- One of four legs under a 20 kg drone; 240 are needed a year.
- Upper end: pushed 29 mm into a slit socket of 20.05 mm bore, up to a stop, and pinched there.
- Lower end: a rubber ferrule for 20 mm tube is pushed on. Its sole is 5 mm thick and must lie 394.6 mm from the socket's stop, along the leg.
- The leg leans 21° outward from the vertical.
- Worst load: 196 N upward at the ferrule's lower edge, in a 2 g landing on two feet. That edge lies 120 mm sideways from the leg's axis at the socket's mouth.
- Wet grass, stones and sunlight.
- Weight counts, and no carbon fibre is in stock.

Bending at the socket's mouth decides the wall: 196 N × 120 mm = 23.5 N m.

A 20 mm tube with a 2 mm wall has a section modulus of 464 mm³, so it sees 51 MPa. A 1 mm wall would see 87 MPa, too near what laminate tube bears. The thicker wall also stands up to the socket's pinch.

Phenolic laminate tube weighs about 60 g at this size, half as much as aluminium. It is stock in the right diameter, so the only work is a square cut at each end. The length follows from the stop and the sole: 394.6 − 5 = 389.6 mm.

I add no holes. The pinch holds the top and the ferrule grips the bottom, so a broken leg is changed by loosening one screw. A landing test must confirm the strength.

The model, in FreeCAD:

```python
"""Leg. Its lower end, in the ferrule, lies at z = 0; its top meets the socket's stop."""

import math
import FreeCAD as App
import Part
from FreeCAD import Vector

ARM_Z = 408  # boom centres above the floor
LEG_SPLAY = 21
LEG_D = 20
LEG_WALL = 2
LEG_TOP = (5, -42)  # where SOLE starts, on the leg's axis 7 mm below the socket's stop; the second number is its height from the boom centres
BLOCK_UP = 9
LEG_STOP = 2
FOOT_BOTTOM = 28
FOOT_SOLE = 5
FOOT_R = 3
FOOT_DROP = (FOOT_BOTTOM / 2 - FOOT_R) * math.sin(math.radians(LEG_SPLAY)) + FOOT_R * (1 - math.cos(math.radians(LEG_SPLAY)))
SOLE = round((ARM_Z + LEG_TOP[1] - FOOT_DROP) / math.cos(math.radians(LEG_SPLAY)), 1)  # along the leg
LEG_L = SOLE - FOOT_SOLE + BLOCK_UP - LEG_STOP
d = LEG_D
wall = LEG_WALL
length = LEG_L

tube = Part.makeCylinder(d / 2, length)
if wall < d / 2:
    tube = tube.cut(Part.makeCylinder(d / 2 - wall, length + 2, Vector(0, 0, -1)))

result = tube
Part.show(result)
```
